Two upright side plates carry a tugger's drive wheels; one of these parts closes each end of the pair and lets it rock about a lengthwise pin. Heights are from the floor. The side plates are 12 mm thick and 192 mm apart inside, and have M6 threads in the middle of their ends at 60 and 138 mm. The rocking axis is central at 120 mm, in a flanged bush 23 mm outside with a 30 mm flange outboard. Rocking must end at 3° each way against a fixed plate above, whose underside is at 153 mm and reaches 75 mm to each side. The bush takes 800 N down and 682 N lengthwise. The front part also holds a tape sensor, 180 × 40 mm, its lower edge at 25 mm, with M4 threads 140 mm apart and a 12 mm cable gland in its middle. 600 a year.

One shape serves both ends, so the rear one simply has spare sensor holes. It is 220 mm wide, to cover both side plates, and 12 mm thick, which gives the bush a full seat.

The top edge is the rocking stop. The fixed plate is 33 mm above the axis and 75 mm out, so the edge belongs 33 cos 3° − 75 sin 3° = 29 mm above the axis, at 149 mm. The lower edge is level with the sensor's, at 25 mm.

The lengthwise 682 N bends the plate between its screws, 204 mm apart: 35 N m over the section through the bush and gland holes makes about 17 MPa. Aluminium 6061 carries that easily and mills fast.

From a laser blank I mill the holes, the 23 mm seat with a chamfer for the flange's root, and a 2 mm rebate along each side. The rebates set the side plates 192 mm apart without a jig.

The model, in build123d:

```python
"""End plate. Joins the side plates and carries a rocker bush; y is the height from the floor, and z = 0 is its inner face."""

from math import cos, radians, sin
from build123d import *

PLATE_T = 12
CHEEK_Y = 96  # inner faces of the side plates
CARRIER_L = 300
REBATE = 2
END_W, END_X, END_SCREWS_Z = 220, CARRIER_L / 2 - REBATE + PLATE_T, (60, 138)
ROCKER_Z, ROCKER_RANGE, ROCKER_PLAY = 120, 3, 0.3  # 3 degrees are 17 mm across the drive wheels' track of 320 mm
ROCKER_D = 20
ROCKER_COLLAR_T = 2.2
ROCKER_BUSH_WALL = 1.5
ROCKER_SEAT = ROCKER_D + 2 * ROCKER_BUSH_WALL
HANGER_X = END_X + ROCKER_BUSH_WALL + ROCKER_PLAY + ROCKER_COLLAR_T  # inner faces of the hangers, which hold the rocking pins and hang from the fixed plate
TOP_PLATE, TOP_PLATE_Z = (2 * (HANGER_X + REBATE), 150), 165
UNDER_TOP_PLATE = TOP_PLATE_Z - PLATE_T
END_PLATE_Z = (25, ROCKER_Z + (UNDER_TOP_PLATE - ROCKER_Z) * cos(radians(ROCKER_RANGE)) - TOP_PLATE[1] / 2 * sin(radians(ROCKER_RANGE)))  # its top edge is the rocker's stop
GUIDE_SENSOR, GUIDE_SCREWS = (17, 180, 40), 140
LEAD_IN = 0.5  # chamfer at the mouth of a seat
CLEARANCE = {3: 3.4, 4: 4.5, 5: 5.5, 6: 6.6, 8: 9, 10: 11, 12: 13.5}
UP = (Align.CENTER, Align.CENTER, Align.MIN)


def lead_ins(d, points, z, size=LEAD_IN):
    """What chamfers the mouths of seats in the face at z; the face at z = 0 looks down."""
    return [Pos(x, y, z) * Rot(180 * (z != 0), 0, 0) * Solid.make_cone(d / 2 + size, d / 2, size) for x, y in points]


GUIDE_SENSOR_Z = END_PLATE_Z[0] + GUIDE_SENSOR[2] / 2
END_SCREWS_AT = [(s * (CHEEK_Y + PLATE_T / 2), z) for s in (-1, 1) for z in END_SCREWS_Z]
GUIDE_SCREWS_AT = [(s * GUIDE_SCREWS / 2, GUIDE_SENSOR_Z) for s in (-1, 1)]
GLAND_HOLE = 14

with BuildPart() as plate:
    with BuildSketch():
        with Locations((0, sum(END_PLATE_Z) / 2)):
            RectangleRounded(END_W, END_PLATE_Z[1] - END_PLATE_Z[0], 4)
    extrude(amount=PLATE_T)
    with Locations(*[(s * (CHEEK_Y + PLATE_T), sum(END_PLATE_Z) / 2) for s in (-1, 1)]):
        Box(2 * PLATE_T, END_W, REBATE, align=UP, mode=Mode.SUBTRACT)  # for the side plates
    with Locations((0, ROCKER_Z)):
        Hole(ROCKER_SEAT / 2)
    add(lead_ins(ROCKER_SEAT, [(0, ROCKER_Z)], PLATE_T, ROCKER_BUSH_WALL), mode=Mode.SUBTRACT)
    with Locations(*END_SCREWS_AT):
        Hole(CLEARANCE[6] / 2)
    with Locations((0, GUIDE_SENSOR_Z)):
        Hole(GLAND_HOLE / 2)  # for the sensor's cable gland
    with Locations(*GUIDE_SCREWS_AT):
        Hole(CLEARANCE[4] / 2)

result = plate.part
```
